Hollow shaft for a 400 W frameless servo motor in a robot joint. Positions run backward from its front end.

| Part on the shaft | From–to, mm | Bore, mm |
|---|---|---|
| Wave generator of the reducer | 0–13.5 in one joint, 0–9.5 in the other | 25.04 |
| Ball bearing 6805 | 21–28 | 25 |
| Motor rotor | 29–45 | 27.54 |
| Ball bearing 6805 | 47.2–54.2 | 25 |
| Brake disc | 59.2–66 | 25.04 |
| Encoder disc | 69.3–71 | 25.04 |

The bearings' inner rings are 28.8 mm outside, and must be located on the sides that face each other. In one of the two joints a cable tube, 18 mm outside, passes through the shaft and must not touch it, and a rubber lip seal runs on the front end face. In the other joint a ribbed plug for a 19 mm bore, 4.5 mm long, closes the bore flush with the front end, and keeps the grease out of it.

Peak torque is 1.8 N m, at up to 5,700 rpm. Grease at the front, dry behind. We use two per robot, 100 a year.

Everything on this shaft is concentric, so it is turned from 42CrMo4 and its seats ground.

Both ends are 25.012 mm. That gives the thin bearings a light press, and leaves the wave generator and the discs a small gap for retaining compound. Between 28 and 47.2 mm the shaft is 27.5 mm. The ends of this step locate the two bearings, and stay below the rings' 28.8 mm. The same step carries the rotor, bonded with 0.02 mm a side.

The bore is 19 mm, 0.5 mm clear all round the cable tube, and takes the other joint's plug. This leaves a wall of 3 mm. Torque is no concern: 1.8 N m on that section is below 1 MPa. The wall is there for round, stiff seats at speed.

The length is 71 mm, flush with the encoder disc. Chamfers of 0.5 mm at both ends help the parts on.

CAD program (CadQuery, mm):

```python
"""Rotor shaft 400 W. Its front end is at z = -15 and its rear end at z = -86; z = 0 is the reducer's output face."""

import cadquery as cq

BEARING_WIDTH = 7  # 6805
TIGHT = 0.012
LEAD_IN = 0.5

# Reducer
length = 34
bore = 18
shaft_d = 25
wave = 19  # the wave generator's reach from the rear face

# Servo
stack = 16
wall = BEARING_WIDTH + 2
WAVE_WASHER = 0.8

# z of the room's front, the cap, and the end
room = -length - wall
cap = room - (stack + 4)
end = cap - wall - 10 - 4

nose, seat, back = wave - length, shaft_d + TIGHT, cap + WAVE_WASHER
inner, shoulder = bore + 1, shaft_d + 2.5

shaft = (
    cq.Workplane("XZ")
    .polyline([
        (inner / 2, nose),
        (seat / 2, nose),
        (seat / 2, room),
        (shoulder / 2, room),
        (shoulder / 2, back),
        (seat / 2, back),
        (seat / 2, end),
        (inner / 2, end),
    ])
    .close()
    .revolve(360, (0, 0), (0, 1))
    .faces("<Z or >Z")
    .edges(cq.selectors.RadiusNthSelector(-1))
    .chamfer(LEAD_IN)
)

result = shaft
```
